Each intermediate stage of a small greased gearbox has a wheel and a pinion that turn together on a fixed, hardened 2.5 mm pin; this part is the pinion, and the same one serves three stages. From the wheel's lower face as datum, the wheel fills 0 to 2.5 mm and has a 4.5 mm bore. Fixed posts 4.2 mm across end at -0.2 and 6.7 mm. The pinion drives wheels of 24, 30 or 36 teeth, module 0.5, 20 degrees, profile shift -0.3, at 9, 10.5 or 12 mm centres; they lie between 3.2 and 6.6 mm. The hardest stage passes 0.19 N m with 63 N on the teeth, and the fastest turns at 4,900 rpm. 18,000 a year are wanted.

All three centre distances come out at 12 teeth, so one pinion covers every stage. A profile shift of +0.3 avoids undercut and cancels the wheels' shift.

At 63 N on about 3.3 mm of face the root sees 63 / (3.3 x 0.5 x 0.25) = 153 MPa, repeated every turn, so it is hobbed from 16MnCr5 and case hardened.

The wheel sits on a 2.5 mm long spigot, ground to 4.52 mm after hardening for a 0.02 mm press. Carrying 0.19 N m by friction takes about 27 MPa at a coefficient of 0.1, and this press gives over 200. The tooth roots, 5.05 mm across, form the shoulder where the wheel stops.

Teeth 4 mm long bring the whole to 6.5 mm, with 0.2 mm of play at each post. The 2.6 mm bore runs on the pin along its full length.

The model, in CadQuery:

```python
"""Cluster pinion. Runs on a gear pin; the wheel of its cluster is pressed onto the spigot."""

from math import acos, cos, degrees, pi, radians, sin, tan
import cadquery as cq

LEAD_IN = 0.3
MODULE, PRESSURE_ANGLE, SHIFT, THINNING = 0.5, 20, 0.3, 0.04
PINION_TEETH = 12
WHEEL_W = 2.5
PINION_W = 4
GEAR_BORE = 2.6
WHEEL_SEAT = 4.52


def polar(radius, angle):
    return radius * cos(radians(angle)), radius * sin(radians(angle))


def tip_radius(count, shift):
    return MODULE * (count / 2 + 1 + shift)


def teeth(count, shift):
    """Outline of an involute spur gear with a tooth on +x."""
    alpha, pitch = radians(PRESSURE_ANGLE), MODULE * count / 2
    base, tip = pitch * cos(alpha), tip_radius(count, shift)
    root = tip - 2.25 * MODULE
    thick = MODULE * (pi / 2 + 2 * shift * tan(alpha)) - THINNING
    involute = lambda a: tan(a) - a
    half = lambda r: degrees(thick / (2 * pitch) + involute(alpha) - involute(acos(min(base / r, 1))))
    foot = max(base, root)
    radii = [foot + (tip - foot) * (k / 4) ** 1.5 for k in range(5)]
    outline = cq.Workplane("XY").moveTo(*polar(root, -half(foot)))
    for mid in [360 * k / count for k in range(count)]:
        if root < base:
            outline = outline.lineTo(*polar(foot, mid - half(foot)))
        outline = (
            outline.spline([polar(r, mid - half(r)) for r in radii[1:]], includeCurrent=True)
            .threePointArc(polar(tip, mid), polar(tip, mid + half(tip)))
            .spline([polar(r, mid + half(r)) for r in radii[-2::-1]], includeCurrent=True)
        )
        if root < base:
            outline = outline.lineTo(*polar(root, mid + half(foot)))
        outline = outline.threePointArc(
            polar(root, mid + 180 / count), polar(root, mid + 360 / count - half(foot))
        )
    return outline.close()


pinion = (
    cq.Workplane("XY")
    .circle(WHEEL_SEAT / 2)
    .extrude(WHEEL_W)
    .faces("<Z")
    .edges()
    .chamfer(LEAD_IN)
    .union(teeth(PINION_TEETH, SHIFT).extrude(PINION_W).translate((0, 0, WHEEL_W)))
    .cut(cq.Workplane("XY").circle(GEAR_BORE / 2).extrude(WHEEL_W + PINION_W))
)

result = pinion
```
